We need the front of a 3U vented blanking panel for 19-inch racks, 5,000 a year. Measure from the middle of its front face.

- **Outline:** 482.6 × 132.55 mm.
- **Rails:** 450 mm opening, 1.5 to 3 mm thick. Their fronts must sit 3.6 mm behind the face.
- **Rail holes:** 9.5 mm square, centred at x ±232.55 (±0.8) and z ±60.325. The part hangs in these, without tools.
- **Latches:** two, each through a 39.5 × 25.5 mm window centred at x ±192.75, z 0. They clip over an edge up to 1.6 mm thick. In use they cover the face from x 166 to 219.
- **Air:** at least 14% open; a 5 mm rod must not pass.
- **Loads:** 250 N sideways, taken by the holes at one end.
- **Mass:** up to 0.65 kg.

Indoors, dry, matt black.

Everything here can come from one sheet: DC01 steel, turret punched, folded on the brake and powder coated.

Each end is hemmed to the rear. With a 0.6 mm inside radius in 1.2 mm sheet, the hem is 3.6 mm thick, the stand-off asked for. Two tabs grow from each hem's free edge into the holes, so nothing is welded. They are 8.7 mm wide, lean 25° toward the holes' middles and have chamfered tips, which lead them in.

A 250 N knock puts 125 N on each of two tabs: 200 N·mm of bending and 108 MPa in all, under the steel's 140 MPa. In 1.0 mm sheet it would be 144 MPa. In 1.5 mm the part would pass 0.7 kg.

Flanges 9 mm deep and 433 mm long stiffen the long edges and pass between the rails. Slits at their ends free the bends.

The 99 slots, 3.5 × 30 mm, open 15.8% and stop 4 mm short of the latches' sweep.

The model, in FreeCAD:

```python
"""Panel."""

import math

import FreeCAD as App
import Part
from FreeCAD import Vector

RACK_UNIT = 44.45
UNITS = 3
UNIT_GAP = 0.8
HOLE, HOLE_SPAN, FIRST_HOLE = 9.5, 465.1, 6.35
WIDTH, HEIGHT = 482.6, UNITS * RACK_UNIT - UNIT_GAP
SHEET, BEND_R = 1.2, 1.5
FLANGE_L, FLANGE_D, CORNER_R = 433, 9, 1.5
HEM_L, HEM_R = 8.5, SHEET / 2
TAB_W = HOLE - UNIT_GAP
TAB_R, TAB_BEND = 1, 115  # a tab leans toward its hole's middle, and so leads in sideways
TAB_L, TAB_CHAMFER = 4.5, 2.5  # past the bend; the chamfers lead in up and down
SIDE_PLAY = 1.2  # from a tab's knee to its hole's inner edge, for rails up to 2 too far apart
RELIEF_W, RELIEF_D = 1.2, 4  # bend reliefs, as wide as the narrowest punch
SLOT_W, SLOT_L = 3.5, 30
SLOTS, SLOT_PITCH, ROWS, ROW_PITCH = 33, 10, 3, 40
CUTOUT_L, CUTOUT_W = 39.5, 25.5
HEM_T, HEM_X = 2 * (SHEET + HEM_R), WIDTH / 2 - HEM_L
KNEE_X, TAB_Z = (HOLE_SPAN - HOLE) / 2 + SIDE_PLAY, UNITS * RACK_UNIT / 2 - FIRST_HOLE
TAB_ROOT_X = KNEE_X + TAB_R + SHEET  # where a tab's bend begins
LATCH_X = 219
POCKET_LAND = 8
WALL = 1.5
OUTER_X = WALL - POCKET_LAND  # from a latch's outer edge to its window's outer edge; both sizes are the latch's
CUTOUT_X = LATCH_X + OUTER_X - CUTOUT_L / 2


def knee(radius, bend, past=0):
    """Point on a tab's bend, or straight past it."""
    a = math.radians(bend)
    return Vector(
        TAB_ROOT_X - radius * math.sin(a) - past * math.cos(a),
        HEM_T + TAB_R - radius * math.cos(a) + past * math.sin(a),
        0,
    )


def line(a, b):
    """Straight edge."""
    return Part.LineSegment(a, b).toShape()


def arc(a, b, c):
    """Arc edge through three points."""
    return Part.Arc(a, b, c).toShape()


def profile(edges, width):
    """Closed profile in XY, extruded to a width centred on z = 0."""
    solid = Part.Face(Part.Wire(edges)).extrude(Vector(0, 0, width))
    return solid.translated(Vector(0, 0, -width / 2))


def bent_box(y, height, radius):
    """Box from y to the rear, with its two long front edges rounded."""
    box = Part.makeBox(FLANGE_L, FLANGE_D, height, Vector(-FLANGE_L / 2, y, -height / 2))
    front = [
        e for e in box.Edges
        if abs(e.CenterOfMass.x) < 1e-4 and abs(e.CenterOfMass.y - y) < 1e-4
    ]
    return box.makeFillet(radius, front)


def slot(x, z, length, width):
    """Upright slot through the sheet."""
    r = width / 2
    h = length / 2 - r
    a, b = Vector(x - r, 0, z - h), Vector(x + r, 0, z - h)
    c, d = Vector(x + r, 0, z + h), Vector(x - r, 0, z + h)
    wire = Part.Wire([
        arc(a, Vector(x, 0, z - h - r), b),
        line(b, c),
        arc(c, Vector(x, 0, z + h + r), d),
        line(d, a),
    ])
    return Part.Face(wire).extrude(Vector(0, SHEET, 0))


hem_front, hem_rear = Vector(HEM_X, HEM_T - SHEET, 0), Vector(HEM_X, HEM_T, 0)
outer, inner = TAB_R + SHEET, TAB_R
tab = profile(
    [
        line(hem_front, knee(outer, 0)),
        arc(knee(outer, 0), knee(outer, TAB_BEND / 2), knee(outer, TAB_BEND)),
        line(knee(outer, TAB_BEND), knee(outer, TAB_BEND, TAB_L)),
        line(knee(outer, TAB_BEND, TAB_L), knee(inner, TAB_BEND, TAB_L)),
        line(knee(inner, TAB_BEND, TAB_L), knee(inner, TAB_BEND)),
        arc(knee(inner, TAB_BEND), knee(inner, TAB_BEND / 2), knee(inner, 0)),
        line(knee(inner, 0), hem_rear),
        line(hem_rear, hem_front),
    ],
    TAB_W,
)
tip = max(tab.Faces, key=lambda f: f.CenterOfMass.y)
tab = tab.makeChamfer(TAB_CHAMFER, [e for e in tip.Edges if e.Length < TAB_W / 2])

# Face with its two flanges
inside = bent_box(SHEET, HEIGHT - 2 * SHEET, BEND_R)
panel = bent_box(0, HEIGHT, BEND_R + SHEET)
corners = [
    e for e in panel.Edges
    if abs(e.CenterOfMass.z) < 1e-4 and abs(e.CenterOfMass.y - FLANGE_D) < 1e-4
]
panel = panel.makeFillet(CORNER_R, corners).cut(inside)

# Ears, hemmed to the rear
fold_x = WIDTH / 2 - HEM_T / 2
root_front, root_rear = Vector(FLANGE_L / 2, 0, 0), Vector(FLANGE_L / 2, SHEET, 0)
fold_front, fold_rear = Vector(fold_x, 0, 0), Vector(fold_x, HEM_T, 0)
gap_front, gap_rear = Vector(fold_x, SHEET, 0), Vector(fold_x, HEM_T - SHEET, 0)
ear = profile(
    [
        line(root_front, fold_front),
        arc(fold_front, Vector(WIDTH / 2, HEM_T / 2, 0), fold_rear),
        line(fold_rear, hem_rear),
        line(hem_rear, hem_front),
        line(hem_front, gap_rear),
        arc(gap_rear, Vector(WIDTH / 2 - SHEET, HEM_T / 2, 0), gap_front),
        line(gap_front, root_rear),
        line(root_rear, root_front),
    ],
    HEIGHT,
)

# Tabs on the hems' edges
for z in (TAB_Z, -TAB_Z):
    ear = ear.fuse(tab.translated(Vector(0, 0, z)))
ear = ear.removeSplitter()
panel = panel.fuse(ear).fuse(ear.mirror(Vector(0, 0, 0), Vector(1, 0, 0))).removeSplitter()

# Vents, latch cutouts and bend reliefs
vents = [
    slot((i - (SLOTS - 1) / 2) * SLOT_PITCH, (j - (ROWS - 1) / 2) * ROW_PITCH, SLOT_L, SLOT_W)
    for i in range(SLOTS)
    for j in range(ROWS)
]
cutouts = [
    Part.makeBox(CUTOUT_L, SHEET, CUTOUT_W, Vector(x - CUTOUT_L / 2, 0, -CUTOUT_W / 2))
    for x in (-CUTOUT_X, CUTOUT_X)
]
relief_x = (FLANGE_L + RELIEF_W) / 2
reliefs = [
    slot(x, z, 2 * RELIEF_D, RELIEF_W)
    for x in (-relief_x, relief_x)
    for z in (-HEIGHT / 2, HEIGHT / 2)
]

result = panel.cut(Part.makeCompound(vents + cutouts + reliefs)).removeSplitter()
Part.show(result)
```
